Beside the main fins of a processor cooler there is space for a small extra block at the left rear. Design that block.

Measure from the centre of the base plate's top face, z up, air flowing along +y. The main fins end at x = -28; memory modules begin at x = -41. The base ends at y = 54 and is plated for solder. Two 6 mm heat pipes come through along x at (y, z) = (16, 36.5) and (37, 47.5), ending at x = -40; they are slid in and soldered with injected paste.

A nut at (-35, 0) has an 8.6 mm washer and is turned from above by a 6 mm driver. At (-35, 47) a latching plastic post comes up through the base; keep 7 mm of height free around it so it can be released. Height limit is 63 mm. Air must stay in the channels. Quantity: 30,000 a year.

Six fins at 1.6 mm pitch take 9.6 mm of the 13 mm available, so the block ends at x = -37.6 and the pipes' sealed tips stand out beyond it. The fins are 0.3 mm aluminium 1050 strip, folded and zipped in a progressive die and nickel plated to take solder.

The front edge is at y = 5, which leaves 2 mm beside the driver and 0.7 mm beside the washer. From there the fins run to the end of the base, 58.5 mm tall. Behind y = 41 the lower edge is raised 8 mm, over the plastic post, so those last 13 mm are fed by the pipes and the fin itself, not by the base.

Folded edges space the fins and close the channels top and bottom, except along that raised edge, at the sloped upper rear corner and for 1 mm each side of the zip's locks. Collared 6.1 mm holes leave 0.05 mm for solder round each pipe, and a 2 mm slot above each hole admits the paste. The upper rear corner is sloped.

The model, in FreeCAD:

```python
"""Rear fin stack. Its x = 0 is the end of the main fins, x = -28 in the brief; y and z are the brief's."""

import FreeCAD as App
import Part
from FreeCAD import Vector

BASE_L = 108
FIN_T, FIN_PITCH, FIN_H, FOLD_R = 0.3, 1.6, 58.5, 0.2
SIDE_FINS = 6
FIN_REAR = BASE_L / 2
SLOPE_L, SLOPE_H = 9, 5  # cut upper rear corner
DRIVER_GAP = 10  # along y, centred on the nut; this block starts at its rear edge
POST_ROOM_Y, POST_ROOM_H = 41, 8  # this block clears the latching post
LOCKS, LOCK_W, LOCK_TAB, LOCK_DROP = (-12.5, 11.5, 35), 4.4, 2.4, 0.6  # rows of zipper locks
LOW_LOCKS = LOCKS[:2]  # those along the bottom
DOVETAIL_NECK, DOVETAIL_W, DOVETAIL_L = 0.8, 1.3, 0.6  # each lock's tongue, and its socket in the next fin
TAB_SLOT, TAB_SLOT_DEPTH = (-24.4, -23.4), 2.5  # across the top of the main fins, in front of this block
FIN_HOLE, PASTE_W, PASTE_H = 6.1, 2, 5.8  # collared hole, and the slot over it for solder paste
PIPES = [(-20, -16.5, 50), (-11, -9.8, 37), (11, 16, 36.5), (21.5, 37, 47.5)]


def fin_edge(start, end, z, drop, locks):
    """Corners (y, z) of a fin's top or bottom edge, sunk at each lock, and the stretches of it that are folded over."""
    corners, folds = [(start, z)], []
    for y in [y for y in locks if start < y < end]:
        a, b = y - LOCK_W / 2, y + LOCK_W / 2
        corners += [(a, z), (a + LOCK_DROP, z + drop), (b - LOCK_DROP, z + drop), (b, z)]
        folds += [(start, a, z), (y - LOCK_TAB / 2, y + LOCK_TAB / 2, z + drop)]
        start = b
    return corners + [(end, z)], folds + [(start, end, z)]


def fin_outline(front, rear, post_room=False):
    """Corners of one fin, its bottom folds and its top folds."""
    bottom, low_folds = fin_edge(front, POST_ROOM_Y if post_room else rear, 0, LOCK_DROP, LOW_LOCKS)
    top, top_folds = fin_edge(max(front, TAB_SLOT[1]), min(rear, FIN_REAR - SLOPE_L), FIN_H, -LOCK_DROP, LOCKS)
    if front < TAB_SLOT[0]:
        top = [(front, FIN_H), (TAB_SLOT[0], FIN_H), *[(y, FIN_H - TAB_SLOT_DEPTH) for y in TAB_SLOT], *top]
    if post_room:
        bottom += [(POST_ROOM_Y, POST_ROOM_H), (rear, POST_ROOM_H)]
    if rear == FIN_REAR:
        top += [(rear, FIN_H - SLOPE_H)]
    return bottom + top[::-1], low_folds, top_folds


def fin_holes(front, rear):
    return [(y, z) for _, y, z in PIPES if front < y < rear]


def prism(points, direction):
    return Part.Face(Part.makePolygon(points + points[:1])).extrude(direction)


def dovetails(front, rear):
    """The sockets in a fin's locks; one pitch further on, the same shapes are its tongues."""
    tails = []
    for locks, z in ((LOW_LOCKS, LOCK_DROP), (LOCKS, FIN_H - LOCK_DROP - FIN_T)):
        for y in [y for y in locks if front < y < rear]:
            points = [
                Vector(0, y + DOVETAIL_NECK / 2, z),
                Vector(-DOVETAIL_L, y + DOVETAIL_W / 2, z),
                Vector(-DOVETAIL_L, y - DOVETAIL_W / 2, z),
                Vector(0, y - DOVETAIL_NECK / 2, z),
            ]
            tails.append(prism(points, Vector(0, 0, FIN_T)))
    return tails


def paste_slot(y, z, length):
    """Slot from the middle of a hole up to its round end."""
    r = PASTE_W / 2
    shoulder = z + PASTE_H - r
    a, b = Vector(0, y - r, z), Vector(0, y + r, z)
    c, d = Vector(0, y + r, shoulder), Vector(0, y - r, shoulder)
    wire = Part.Wire([
        Part.LineSegment(a, b).toShape(),
        Part.LineSegment(b, c).toShape(),
        Part.Arc(c, Vector(0, y, z + PASTE_H), d).toShape(),
        Part.LineSegment(d, a).toShape(),
    ])
    return Part.Face(wire).extrude(Vector(-length, 0, 0))


def fin_stack(count, front, rear, post_room=False):  # the hooked fins are drawn as one solid
    """Zipper fins from x = 0 toward -x; each one's folds and collars reach the next, and its tongues lock in that one's sockets."""
    corners, low_folds, top_folds = fin_outline(front, rear, post_room)
    holes = fin_holes(front, rear)

    fin = prism([Vector(0, y, z) for y, z in corners], Vector(-FIN_T, 0, 0))
    folds = [
        Part.makeBox(FIN_PITCH, b - a, FIN_T, Vector(-FIN_PITCH, a, z))
        for a, b, z in low_folds + [(a, b, z - FIN_T) for a, b, z in top_folds]
    ]
    collars = [
        Part.makeCylinder(FIN_HOLE / 2 + FIN_T, FIN_PITCH, Vector(-FIN_PITCH, y, z), Vector(1, 0, 0))
        for y, z in holes
    ]
    fin = fin.multiFuse(folds + collars).removeSplitter()

    fold_edges = []
    for edge in fin.Edges:
        c = edge.CenterOfMass
        if c.x > -1e-3 and c.z > FIN_H - 1e-3 and TAB_SLOT[1] <= c.y <= rear:
            fold_edges.append(edge)
    fin = fin.makeFillet(FOLD_R, fold_edges)

    stack = fin.multiFuse([fin.translated(Vector(-k * FIN_PITCH, 0, 0)) for k in range(1, count)])

    # the paste slot is plainly pierced, and parts the collar
    length = count * FIN_PITCH
    for y, z in holes:
        stack = stack.cut(Part.makeCylinder(FIN_HOLE / 2, length, Vector(-length, y, z), Vector(1, 0, 0)))
        stack = stack.cut(paste_slot(y, z, length))

    for tail in dovetails(front, rear):  # tongues fill all sockets but the first fin's
        stack = stack.cut(tail)
    return stack.removeSplitter()


REAR_STACK = (SIDE_FINS, DRIVER_GAP / 2, FIN_REAR, True)

result = fin_stack(*REAR_STACK)
Part.show(result)
```
